- Holds two photoelectric sensors on the moving needle holder of an autosampler. One finds the needle's top position, the other notices a vial.
- Datum: lead screw axis and the holder's top face; x right, y rearward.
- Sensors: M5 x 0.5 thread over their full 25 mm, each with a lock nut 8 mm across flats. Both lie along x, 8 mm above the datum.
- Home sensor at y 0 looks left at the lead screw, its face at x 5.
- Vial sensor at y 15 looks right at a guide rod whose axis is at x 27.5, its face at x 22.5.
- Holder's top: x -11 to 43, y -27 to 22, with M3 threads at (-5, -20) and (16, -10).
- The lead nut's flange, 22 mm across, lies on the datum axis, 3.5 mm high.
- Load: only the sensors and the pull of their leads, over a 53 mm stroke.
- Make 400 a year.

The two sensors look in opposite directions, but their bodies pass the same strip beside the lead nut. One bar from front to rear, at x 12 to 20, can therefore hold both. It stands 1 mm clear of the nut's flange.

Each sensor screws straight through the bar. The 8 mm of thread is 16 turns, so its distance from the target can be set finely before the lock nut is tightened. The bar is 13 mm high, which leaves 2.5 mm over the threads.

A foot runs from the bar's front end, in front of the flange, to the second screw. The screws are then 23 mm apart and keep the bar from swinging when a lead pulls. The inside corner has a radius of 6.5 mm, so a 12 mm cutter can go round it.

With so little load acetal is enough. It adds little mass to the moving holder and takes the fine thread directly. The block is milled from plate, then drilled and tapped from the side.

The model, in OpenSCAD:

```openscad
// Sensor block, drawn in the autosampler's coordinates: the brief's datum lies at
// [-36, 315, 338]. x runs right, y rearward and z up.

$fn = 96;

LIFT = [-36, 315];
GUIDES = [[-8.5, 307], [-8.5, 330]];
HOLDER_Y = [288, 337];
HOLDER_TOP = 338;
EYE_Z = 346;
SENSOR_BAR = [-24, -16];
SENSOR_TOP = 351;
SENSOR_NUTS = [LIFT[1], GUIDES[1][1]];  // y of the holes across the bar
SENSOR_SCREWS = [[-41, 295], [(SENSOR_BAR[0] + SENSOR_BAR[1]) / 2, 305]];
eps = 0.01;

front = HOLDER_Y[0] + 2;

module plan() {
    // round the inner corner
    offset(r = -6.5) offset(delta = 6.5)
        polygon([
            [-47, front],
            [SENSOR_BAR[1], front],
            [SENSOR_BAR[1], HOLDER_Y[1]],
            [SENSOR_BAR[0], HOLDER_Y[1]],
            [SENSOR_BAR[0], front + 11],
            [-47, front + 11]
        ]);
}

module sensors() {
    difference() {
        translate([0, 0, HOLDER_TOP])
            linear_extrude(SENSOR_TOP - HOLDER_TOP)
                plan();

        for (y = SENSOR_NUTS)
            translate([SENSOR_BAR[0] - eps, y, EYE_Z])
                rotate([0, 90, 0])
                    cylinder(d = 5, h = SENSOR_BAR[1] - SENSOR_BAR[0] + 2 * eps);

        for (p = SENSOR_SCREWS)
            translate([p[0], p[1], HOLDER_TOP - eps])
                cylinder(d = 3.4, h = SENSOR_TOP - HOLDER_TOP + 2 * eps);
    }
}

sensors();
```
